Two of these hit and rub food against the wall of a sink grinder's chamber, so 60,000 are needed a year. Each sits on a disc that spins at 2,600 rpm, held by a rivet 37 mm from the axis; the rivet has a shoulder 8 mm across and 4 mm high under a 14 mm head. The wall is a steel ring of 62.5 mm radius, and fixed teeth reach inward 16 mm above the disc. A washer 18 mm across and the bolt on it occupy the centre. The lug must come close to the wall without touching it, give way to a bone, and be able to turn right round. Water, salt and grit surround it.

Weight belongs at the tip and little height is free under the rivet head, so the lug has a 3.5 mm tail and a 12 mm high nose. That change of thickness suits investment casting, in stainless 304.

The tail leaves 0.5 mm under the head. The step starts 12 mm from the pivot, clear of the 7 mm head radius even when the lug has slid back 3 mm. That slide, a second way to yield to a bone, comes from a slot 8.4 mm wide, cast in.

The nose reaches 24 mm from the pivot. Thrown outward, with the play taken up, it stops just over 1 mm short of the wall. Pointing inward it passes the centre washer by nearly 4 mm, so it can turn right round.

The lug weighs about 21 g, and spin holds it out with 0.021 x 0.05 x 272² = 78 N. A bone can push it aside, and spin returns it. The nose narrows from 18 to 10 mm.

CAD program (FreeCAD, mm):

```python
"""Swivel lug."""

import FreeCAD as App
import Part
from FreeCAD import Vector

SHOULDER_D = 8
LUG_W, LUG_T, LUG_H, LUG_REACH, LUG_NOSE, LUG_STEP, LUG_SLIDE = 18, 3.5, 12, 24, 10, 12, 3


def upright_edges(shape, x):
    return [
        e for e in shape.Edges
        if abs(e.Length - LUG_H) < 1e-6 and all(abs(v.X - x) < 1e-6 for v in e.Vertexes)
    ]


outline = Part.makePolygon([
    Vector(0, -LUG_W / 2, 0),
    Vector(LUG_STEP, -LUG_W / 2, 0),
    Vector(LUG_REACH, -LUG_NOSE / 2, 0),
    Vector(LUG_REACH, LUG_NOSE / 2, 0),
    Vector(LUG_STEP, LUG_W / 2, 0),
    Vector(0, LUG_W / 2, 0),
])
back = Part.Arc(
    Vector(0, LUG_W / 2, 0), Vector(-LUG_W / 2, 0, 0), Vector(0, -LUG_W / 2, 0)
).toShape()
lug = Part.Face(Part.Wire(outline.Edges + [back])).extrude(Vector(0, 0, LUG_H))
lug = lug.makeFillet(8, upright_edges(lug, LUG_STEP))
lug = lug.makeFillet(1, upright_edges(lug, LUG_REACH))

r = (SHOULDER_D + 0.4) / 2
slot = Part.Face(Part.Wire([
    Part.LineSegment(Vector(0, -r, 0), Vector(LUG_SLIDE, -r, 0)).toShape(),
    Part.Arc(
        Vector(LUG_SLIDE, -r, 0), Vector(LUG_SLIDE + r, 0, 0), Vector(LUG_SLIDE, r, 0)
    ).toShape(),
    Part.LineSegment(Vector(LUG_SLIDE, r, 0), Vector(0, r, 0)).toShape(),
    Part.Arc(Vector(0, r, 0), Vector(-r, 0, 0), Vector(0, -r, 0)).toShape(),
])).extrude(Vector(0, 0, LUG_H))

step = Part.Face(Part.makePolygon([
    Vector(-LUG_W, -LUG_W, LUG_T),
    Vector(LUG_STEP, -LUG_W, LUG_T),
    Vector(LUG_STEP + 4, -LUG_W, LUG_H),
    Vector(-LUG_W, -LUG_W, LUG_H),
    Vector(-LUG_W, -LUG_W, LUG_T),
])).extrude(Vector(0, 2 * LUG_W, 0))
corner = Vector(LUG_STEP, 0, LUG_T)
step = step.makeFillet(1, [e for e in step.Edges if (e.CenterOfMass - corner).Length < 1e-4])

result = lug.cut(slot).cut(step)
Part.show(result)
```
